Two fingers hold a microplate by its sides in a laboratory gripper, so 240 are needed a year, and one shape should serve both sides. Taking the midpoint of the jaw's two M3 screws, 16 mm apart, as datum, the jaw's face is 8 mm high and runs from 16.5 mm ahead to 18 mm behind; the plate's middle is 98 mm ahead and its underside 32 mm down. Two rubber pads, 10 x 5 mm, press on its skirt 16 mm either side of that middle, 5.5 mm above the underside. Over a shelf the finger must clear nubs 1.9 mm above the plate's underside and stay under the next shelf, 25 mm above it. Each finger pushes with 12 N, 20 N at peak, and is wiped with disinfectant.

A flat blade needs no bending and can be turned over for the other side, so I laser-cut it from 5 mm 304 sheet, which stands disinfectant.

It starts 8 mm high on the jaw, slopes down, and runs level along the plate as a bar 7.5 mm high. The bar's lower edge is 2.5 mm above the plate's underside, 0.6 mm over the nubs, and the 5 mm pads fit within its height.

The weakest place is the front screw hole, where 4.6 mm of height is left. At 20 N the stress is 20 x 90 / (4.6 x 5² / 6) = 94 MPa. In 3 mm sheet it would be 260 MPa, above the yield of 304. At 12 N the blade springs about 0.2 mm at the plate.

Corners have 2.5 mm radii. Two 3 mm holes lie in the bar where the pads go.

The model, in build123d:

```python
"""Finger."""

from functools import cache
from build123d import *

CLEAR = {2: 2.4, 2.5: 2.9, 3: 3.4, 4: 4.5, 5: 5.5, 6: 6.6, 8: 9}
FRAME_BEAM = (102, 9)
FRAME_BEAM_Z = -81.5
MINI_BLOCK = (28.9, 20, 10)
MINI_Z = FRAME_BEAM_Z - FRAME_BEAM[1] / 2
JAW_END = (10, 8)
JAW_Z = MINI_Z - MINI_BLOCK[2]
FINGER_T = 5
FINGER_SCREW_YS = (-8, 8)
FINGER_LINE = [(14, -96), (-28, -96), (-56, -122), (-121, -122), (-121, -129.5), (-53, -129.5), (-25, -104), (14, -104)]
FINGER_HOLE_D, FINGER_HOLE_YS, FINGER_HOLE_Z = 3, (-112, -84), -125.75
DOWN = (0, 0, -1)
HANGS = (Align.CENTER, Align.CENTER, Align.MAX)


def facing(out, points):
    """A place at each point, with its z along out."""
    return [Plane(p, z_dir=out).location for p in points]


def drilled(out, points, diameter, depth):
    with Locations(*facing(out, points)):
        Cylinder(diameter / 2, depth, align=HANGS, mode=Mode.SUBTRACT)


def outline(corners, mode=Mode.ADD):
    """A polygon through corners that may run either way round."""
    area = sum(a[0] * b[1] - b[0] * a[1] for a, b in zip(corners, [*corners[1:], corners[0]]))
    Polygon(*(corners if area > 0 else corners[::-1]), align=None, mode=mode)


FINGER_SCREW_Z = JAW_Z - JAW_END[1] / 2


@cache
def make_finger():
    """Flat, with x to the rear and y up; the midpoint of the jaw's two screws lies at x = 0, y = -100."""
    with BuildPart() as finger:
        with BuildSketch() as plan:
            outline(FINGER_LINE)
            fillet(plan.vertices(), 2.5)
        extrude(amount=FINGER_T)
        drilled(DOWN, [(y, FINGER_SCREW_Z, 0) for y in FINGER_SCREW_YS], CLEAR[3], FINGER_T)
        drilled(DOWN, [(y, FINGER_HOLE_Z, 0) for y in FINGER_HOLE_YS], FINGER_HOLE_D, FINGER_T)
    return finger.part


result = make_finger()
```
